Needed: the mount for the motor that turns a robot's tool, 1,200 a year. Datum: motor axis, z 0 on the forearm's two cast rails, which run along x at y ±37 to ±46.5.

The motor stands upright, shaft down. It has a 40 mm square flange, a Ø30 pilot 2.5 high, and screws for M4 on Ø46; its flange face is at z 22. On the shaft is a pulley, Ø20 over its flanges, which reach z 15. Its 9 mm belt runs toward -x between z 4 and 14 and pulls with up to 110 N. The mount must let the motor slide 2 mm either way along x to tension it.

The rails have M4 threads at x -17.7 and 15.3, y ±41.5. A bearing cap ends at x -30; a nut housing begins at x 39.

The motor works under a closed plastic cover in rooms up to 40 °C. Its heat must leave through this part into the rails.

The belt has to pass under the motor and the heat has to go sideways, so the part is a bridge: a 7 mm deck on two feet, each 11 mm wide and 15 mm high, standing on the rails. One milled piece has no joint between deck and feet to hold up the heat.

6061 is chosen for conduction. From the motor's edge to the foot's middle, each side of the 50 mm long deck passes about 167 × 0.05 × 0.007 / 0.0215 = 2.7 W/K. Steel would pass less than a third of that. The feet stay uncoated.

The Ø30 pilot bore goes right through, so the pulley's upper flange, which reaches the deck's underside, turns freely below its mouth. Four slots, 9 x 5 mm, run down through the feet and give the M4 screws 2.5 mm of travel each way. At 50 mm long, the bridge still clears the bearing cap at the end of that travel.

CAD program (build123d, mm):

```python
"""J4 motor plate. An aluminium bridge over the first belt. Its feet stand on the frame's bare rails, and lead the motor's heat into them at about 2.5 W/K.
Here x is measured from the forearm's own joint and z from the floor: the motor's axis is at x 214.7, y 0, and the rails' top at z 298."""

import math
from build123d import *

ARM2 = 300
SERVO_100 = dict(side=40, flange=5, pilot=30, pilot_high=2.5, pcd=46, screw=4, shaft=8, shaft_long=25, shoulder=11, key=(2, 16, 1.2, 1, 3), end=(3, 7), stator=48, brake=0, encoder=18, cap=38)
SEAM_Z = 298
FRAME_TOP = SEAM_Z
RAIL_Y = 41.5
BELT_PITCH = 3
FIRST_DRIVE = (18, 60, 252, 9)
SECOND_DRIVE = (24, 72, 447, 15)
PLATE_HALF = 47
TENSION_SLOT = 4
CAGE_SLOT = 5
J4_PLATE_X = (188, 238)
J4_PLATE_THICK = 7
J4_FOOT = (11, 15)
J4_MOTOR_Z = FRAME_TOP + J4_FOOT[1] + J4_PLATE_THICK
J4_PLATE_SCREWS = [(x, side * RAIL_Y) for x in (197, 230) for side in (-1, 1)]
LEAD_IN = 0.5
UP, DOWN = (Align.CENTER, Align.CENTER, Align.MIN), (Align.CENTER, Align.CENTER, Align.MAX)


def polar(radius, degrees, centre=(0, 0)):
    return centre[0] + radius * math.cos(math.radians(degrees)), centre[1] + radius * math.sin(math.radians(degrees))


def circle_of(pcd, count, start=0, centre=(0, 0)):
    return [polar(pcd / 2, start + 360 * k / count, centre) for k in range(count)]


def level(points, z):
    return [(x, y, z) for x, y in points]


def centres(drive):
    """The distance between two pulleys on a belt of stock length."""
    small, large, length, _ = drive
    span = length - (small + large) * BELT_PITCH / 2
    return round((span + math.sqrt(span ** 2 - 8 * ((large - small) * BELT_PITCH / math.tau) ** 2)) / 4, 1)


REDUCTION_X = ARM2 - centres(SECOND_DRIVE)
J4_MOTOR_X = REDUCTION_X + centres(FIRST_DRIVE)


def holes(places, d, deep):
    with Locations(*places):
        Cylinder(d / 2, deep, align=DOWN, mode=Mode.SUBTRACT)


def seat(places, d, deep):
    """A bore with a lead-in."""
    holes(places, d, deep)
    with Locations(*places):
        Cone(d / 2, d / 2 + LEAD_IN, LEAD_IN, align=DOWN, mode=Mode.SUBTRACT)


def rounded(x, y, corner):
    """A rectangle from x[0] to x[1] and y[0] to y[1]."""
    with BuildSketch() as outline:
        with Locations((sum(x) / 2, sum(y) / 2)):
            RectangleRounded(x[1] - x[0], y[1] - y[0], corner)
    return outline.sketch


def motor_screws(x):
    return circle_of(SERVO_100["pcd"], 4, 45, (x, 0))


def tension_slots(places, z, deep):
    with BuildSketch(Plane.XY.offset(z)) as slots:
        with Locations(*places):
            SlotOverall(CAGE_SLOT + TENSION_SLOT, CAGE_SLOT)
    extrude(slots.sketch, -deep, mode=Mode.SUBTRACT)


def j4_plate_outline():
    return Pos(0, 0, J4_MOTOR_Z) * rounded(J4_PLATE_X, (-PLATE_HALF, PLATE_HALF), 2)


(foot, high), axis = J4_FOOT, (J4_MOTOR_X, 0, J4_MOTOR_Z)
with BuildPart() as plate:
    extrude(j4_plate_outline(), FRAME_TOP - J4_MOTOR_Z)
    with Locations((J4_MOTOR_X, 0, FRAME_TOP)):
        Box(2 * PLATE_HALF, 2 * (PLATE_HALF - foot), high, align=UP, mode=Mode.SUBTRACT)
    seat([axis], SERVO_100["pilot"], J4_PLATE_THICK)
    holes(level(motor_screws(J4_MOTOR_X), J4_MOTOR_Z), 4, J4_PLATE_THICK)
    tension_slots(J4_PLATE_SCREWS, J4_MOTOR_Z, J4_MOTOR_Z - FRAME_TOP)

result = plate.part
```
